A drone's motor pod grips the end of its arm between a fixed lower half and this removable upper half; 4,000 are needed a year. Take the rotor's axis at the height of the arm's axis as datum, with x outward: the arm is a carbon tube 38 mm across with a 1.5 mm wall, ending at x -50, and the lower half has a flat face at z -0.15 with M3 threads at x -88 and -79, y ±25.5. The rotor lifts with 150 N at x 0, the tube may be squeezed by no more than 0.3 mm, the tube's open end and the leads' way into the pod's round wall (86 mm across, top at z 7) must be covered against spray, the motor's fixed base, 88 mm across, lies on the pod from z 7 to 11.5, and a bell 89 mm across spins above z 12.5.

The lift acts 72 mm from the middle of the grip, a moment of 10.8 N m. Over 44 mm of tube the moment and the lift itself press with at most 6 x 10,800 / (38 x 44²) + 150 / (38 x 44) = 0.97 MPa, which is gentle on carbon fibre.

The bed is a half round of 38 mm, and the ears' faces lie at z 0.15. The four screws therefore close a gap of 0.3 mm and then stop, however hard they are pulled.

At 4,000 a year die-cast aluminium gives bed, ears and cover in one piece. The screw holes are cored with draft, so nothing is drilled. The crown is 3 mm thick, or 2.2 mm under its two notches, and the wall swells toward the 4.5 mm ears, where the bending is.

An end wall closes the tube at x -50. The body stops at x -47, which leaves 2.5 mm to the spinning bell. From there a low hood, 32 mm wide, runs on to the pod's wall over the leads. Its roof lies at z 6.8, and at z 6.5 once the screws have closed the gap. That is 0.5 mm under the motor's base, which covers the slit of about 1 mm between the hood's top and the wall. The clamp therefore goes on before the motor. Paint protects the casting.

The part in CadQuery (millimetres):

```python
"""Tube clamp. Its end wall closes the tube's end, and its hood runs on to the pod's wall over the cable way."""

import math
import cadquery as cq

CAST_DRAFT = 2  # die castings
SHUT_OFF = 5  # where steel shuts on steel
CLEAR = {3: 3.4, 4: 4.5, 5: 5.5, 6: 6.6}  # clearance holes, ISO 273
REACH = 708  # centre to rotor axis
OUTER_D = 38
OUTER_L = 320
HINGE_X = 334
OUTER_FROM = 4
POD_D = 86
POD_TOP = 7
NECK_FROM, NECK_TO, NECK_WALL, NECK_SWELL = -94, -47, 3, 1.2  # the wall swells toward the ears
CABLE_WAY, HOOD_W = (8, 11), 32  # half widths of the way into the pod, and the full width of the clamp's hood over it
EAR_Y, EAR_T, EAR_SCREWS, CLAMP_GAP = 25.5, 4.5, (-88, -79), 0.3  # the screws close the gap, which limits the squeeze on the tube
EAR_W = 57
EAR_RAMP = 24
TUBE_END = HINGE_X + OUTER_FROM + OUTER_L - REACH  # of the outer tube, from the rotor axis


def tan(angle):
    return math.tan(math.radians(angle))


def block(x0, x1, width, z, height, taper):
    """A drafted block that stands on level z, centred across the arm."""
    return cq.Workplane("XY", origin=((x0 + x1) / 2, 0, z)).rect(x1 - x0, width).extrude(height, taper=taper)


EAR_POINTS = [(x, y) for x in EAR_SCREWS for y in (EAR_Y, -EAR_Y)]

face, roof = CLAMP_GAP / 2, POD_TOP - 0.2

# half of the tube clamp, with an ear on each side
r = OUTER_D / 2 + NECK_WALL + NECK_SWELL
ear = [(NECK_FROM + 1, EAR_W / 2), (EAR_SCREWS[1] + 4, EAR_W / 2), (EAR_SCREWS[1] + EAR_RAMP, r - 3)]
outline = [(x, -y) for x, y in ear] + ear[::-1]
ears = cq.Sketch().polygon(outline + outline[:1]).vertices().fillet(3)
barrel = cq.Workplane("YZ", origin=(NECK_FROM, 0, -NECK_SWELL)).circle(r).extrude(NECK_TO - NECK_FROM)
clamp = (
    cq.Workplane("XY", origin=(0, 0, face))
    .placeSketch(ears)
    .extrude(EAR_T, taper=CAST_DRAFT)
    .faces(">Z")
    .edges()
    .fillet(0.6)
    .union(barrel)
    .intersect(block(NECK_FROM, NECK_TO, 2 * EAR_W, face, r, CAST_DRAFT))
)

# the hood, which ends at the pod's wall
pod = cq.Workplane(obj=cq.Solid.makeCone(POD_D / 2 + 0.2, POD_D / 2 + 0.2 + POD_TOP * tan(SHUT_OFF), POD_TOP))
clamp = clamp.union(block(TUBE_END, -POD_D / 4, HOOD_W, face, roof - face, CAST_DRAFT)).cut(pod)

# the tube's bed, which ends at a drafted wall
lean = OUTER_D / 2 * tan(CAST_DRAFT)
bed_end = (
    cq.Workplane("XZ")
    .polyline([(NECK_FROM - 2, 0), (TUBE_END + lean, 0), (TUBE_END - lean, OUTER_D), (NECK_FROM - 2, OUTER_D)])
    .close()
    .extrude(OUTER_D, both=True)
)
bed = (
    cq.Workplane("YZ", origin=(NECK_FROM - 1, 0, 0))
    .circle(OUTER_D / 2)
    .extrude(NECK_TO - NECK_FROM)
    .intersect(bed_end)
)
clamp = clamp.cut(bed).cut(block(TUBE_END - 1, -POD_D / 4, 2 * CABLE_WAY[1], 0, roof - 2.2, 10))

for x in (-84, -74):  # two notches across the crown
    clamp = clamp.cut(block(x - 1, x + 1, 24, OUTER_D / 2 + 2.2, 2, -10))

clamp_holes = (
    cq.Workplane("XY", origin=(0, 0, face))
    .pushPoints(EAR_POINTS)
    .circle((CLEAR[3] + 0.3) / 2)
    .extrude(EAR_T, taper=1.5)
)  # cored
result = clamp.cut(clamp_holes)
```
